Ten-pole rotor cores for a servo motor are to be stacked from one kind of sheet, 42 mm long on a 32.06 mm shaft seat, and must carry 14 N m at up to 5,250 rpm. Twenty arc magnets, 3 mm thick with a 31 mm inner radius, are glued around the core in two rows of ten, under a 0.5 mm band in a 70 mm stator bore. The stator has twelve slots, and its cogging must largely cancel between the two rows; 3,000 motors are built a year.

Twelve slots and ten poles cog 60 times a turn, 6° apart, so the two magnet rows must stand 3° apart. I get that from a single sheet. Its ten 6 mm holes are set 1.5° off the poles. Half the stack goes onto the assembly pins one way up and half turned over, and the poles then differ by 3°.

The sheet is 0.35 mm M270-35A with bonding varnish, stamped in a progressive die; 120 make the core. It is 62 mm across, with ten ribs 2 mm wide and 1 mm high that space the magnets for gluing.

The holes lie on a 46 mm circle near the pole centres. Between poles, where the flux crosses from one to the next, the full 15 mm of iron remains. The bore is 32 mm (+0.03/-0.04), 0.03 to 0.10 mm tight on the nominal seat, so the press fit carries the torque without a keyway.

The part in build123d (millimetres):

```python
"""Rotor lamination. Its holes lie half the skew off the poles: the second half of the stack is turned over onto the same pins."""

import math
from build123d import *

SHEET_T = 0.35
SLOTS = 12
CORE_D = 62
CORE_BORE = 32
CORE_HOLE = 6
CORE_HOLE_PCD = 46
POLES = 10
POLE_RIB = (2, 1)
MAGNET_ROWS = 2
SKEW = 360 / math.lcm(SLOTS, POLES) / MAGNET_ROWS  # the rows stand half a cog apart, so that their cogging cancels


def rotor_outline():
    wide, high = POLE_RIB
    with BuildSketch() as outline:
        Circle(CORE_D / 2)
        with PolarLocations(CORE_D / 2, POLES, 180 / POLES):
            Rectangle(2 * high, wide)  # ribs that space the magnets
    return outline.sketch


with BuildPart() as lamination:
    with BuildSketch():
        add(rotor_outline())
        Circle(CORE_BORE / 2, mode=Mode.SUBTRACT)
        with PolarLocations(CORE_HOLE_PCD / 2, POLES, SKEW / 2):
            Circle(CORE_HOLE / 2, mode=Mode.SUBTRACT)
    extrude(amount=SHEET_T)

result = lamination.part
```
